A robot's cable bundle, laid out 30 mm thick and made of a 16 mm welding cable with eight thin leads of 5 to 7 mm round it, must be gripped at two places on the moving arm, so that pull and twist end there; that makes 3,000 grips a year. Each sits between a channel in the arm, 64 mm wide and 13 mm deep, and a steel strap whose inside is 64 mm wide and 34 mm high above the channel's edges, 50 mm long, with 2 mm bends; the bundle's centre lies 13 mm above those edges. The leads must not be crushed, and oil and warm cables are normal.

Uneven leads need something soft that fills the space round them, and oil rules out natural rubber: a compression-moulded block of NBR.

The strap and channel leave a space of 64 × 47 mm. The block is 65 × 48 mm, 0.5 mm oversize on every side, so tightening the strap squeezes it and it can't rattle or turn. Its corners have a radius of 4 mm, which clears the strap's bends.

The hole is 27.6 mm, 92% of the bundle. On a full round of 30 mm that gives 1.2 mm of squeeze all round. The bare bundle isn't one: where 5 mm leads lie against the 16 mm welding cable it measures only 26 mm across, 1.6 mm less than the hole, with gaps between the leads. On the bare bundle the block would press on the thickest leads and leave others loose. So at each grip, before the strap goes on, NBR strip 1 mm thick is laid into the gaps and wound round the bundle until it measures 30 mm, over at least 20 mm of its length; then the squeeze spreads over the whole circumference instead of pressing on single leads. The strip is cut from the roll and fitted with the cables, so the block keeps its plain round hole. The hole sits 13 mm above the channel's edges, where the bundle runs.

A length of 16 mm is enough to hold, and leaves the rest of the 50 mm strap free for the cables to curve. The block has the same section throughout, so the mould is simple. A knife cut lets the cables in, and glue holds the block in its strap.

The model, in CadQuery:

```python
"""Clamp liner."""

import cadquery as cq

HAT_T = 2
CLAMP_HAT = (34, 36, 50, (-14, 14))
GRIP_T, GRIP_TIGHT, GRIPPED = 16, 0.5, 0.92  # rubber grips: thickness, oversize a side, and a hole's share of its cable
TRUNK_D = 30  # the bundle, its gaps filled and wound round with NBR strip at each grip
CHANNEL_DEEP, TRUNK_HIGH = 13, 13

w, h = CLAMP_HAT[0] - HAT_T + GRIP_TIGHT, CLAMP_HAT[1] - HAT_T + GRIP_TIGHT
bottom = -CHANNEL_DEEP - GRIP_TIGHT

block = (
    cq.Workplane("XY")
    .moveTo(0, (bottom + h) / 2)
    .rect(2 * w, h - bottom)
    .extrude(GRIP_T)
    .edges("|Z")
    .fillet(4)
)
cable = cq.Workplane("XY").moveTo(0, TRUNK_HIGH).circle(GRIPPED * TRUNK_D / 2).extrude(GRIP_T)

result = block.cut(cable)
```
